Inside a motor's front shield, a ball bearing 62 mm across must be held endways by its outer ring alone, whose inside diameter is about 52 mm. Counting inward from the bearing's inner face, the shield's hub ends at 2 mm and is 87 mm across; the winding begins at 10 mm. Six M3 x 25 screws come through the hub on a 75 mm circle, the first at the top, and reach to 6.5 mm. The shaft inside, with a circlip 39 mm across, turns at up to 8,000 rpm. Fitting a hub on the shaft pushes the bearing inward with 500 N. The motor's inside is dry but may see condensation. We need 2,500 a year.

A plain round part with threads: turned from tube in free-cutting steel 11SMnPb30, drilled, tapped and zinc plated against condensation. Steel gives the small M3 threads a sound hold. They have 4.2 mm of engagement, and the 500 N push puts only 83 N on each.

The point that matters is where it touches. A pilot 61.8 mm across stands 2.3 mm proud of the plate, while the hub ends only 2 mm behind the bearing. So the ring stands 0.3 mm off the hub, and all the screws' force goes into the bearing. If it met the hub first, the bearing would be loose.

The bore is 52 mm, which keeps the ring on the bearing's outer ring and well clear of the circlip. The plate is 84 mm across and 6 mm thick, and ends 1.7 mm short of the winding.

CAD program (FreeCAD, mm):

```python
"""Bearing ring. Clamps the front bearing's outer ring in the motor's front shield.

z points inward and y up; z = 0 is the plate's face toward the hub, 2.3 mm inward of the bearing's inner face.
FRONT_BEARING_AT and HUB_END are measured inward from the shield's flange face.
"""

import math
import FreeCAD as App
import Part
from FreeCAD import Vector

RING_PCD = 75
RING_SCREWS = 6
LEAD_IN = 0.5
FRONT_BEARING, FRONT_BEARING_AT = (30, 62, 16), 11
HUB_END = 29
RING_D, RING_T, RING_BORE, RING_GAP = 84, 6, 52, 0.3  # the ring stands off the hub, so that it bears on the bearing alone


def polar(radius, angle):
    return radius * math.cos(math.radians(angle)), radius * math.sin(math.radians(angle))


def circle_of(pcd, count, first=0):
    return [polar(pcd / 2, first + 360 * k / count) for k in range(count)]


RING_HOLES = circle_of(RING_PCD, RING_SCREWS, 90)


def section(*corners):
    """Half the section of a round piece, through corners (radius, z)."""
    points = [Vector(r, 0, z) for r, z in corners]
    return Part.Face(Part.makePolygon(points + points[:1]))


RING_PILOT_D, RING_PILOT_H = FRONT_BEARING[1] - 0.2, HUB_END + RING_GAP - FRONT_BEARING_AT - FRONT_BEARING[2]

pilot, c = RING_PILOT_D / 2, LEAD_IN
ring = section((RING_BORE / 2, -RING_PILOT_H), (pilot - c, -RING_PILOT_H), (pilot, c - RING_PILOT_H), (pilot, 0), (RING_D / 2 - c, 0), (RING_D / 2, c), (RING_D / 2, RING_T), (RING_BORE / 2, RING_T)).revolve(Vector(0, 0, 0), Vector(0, 0, 1), 360)
holes = [Part.makeCylinder(3 / 2, RING_T + 2, Vector(x, y, -1)) for x, y in RING_HOLES]

result = ring.cut(holes)
Part.show(result)
```
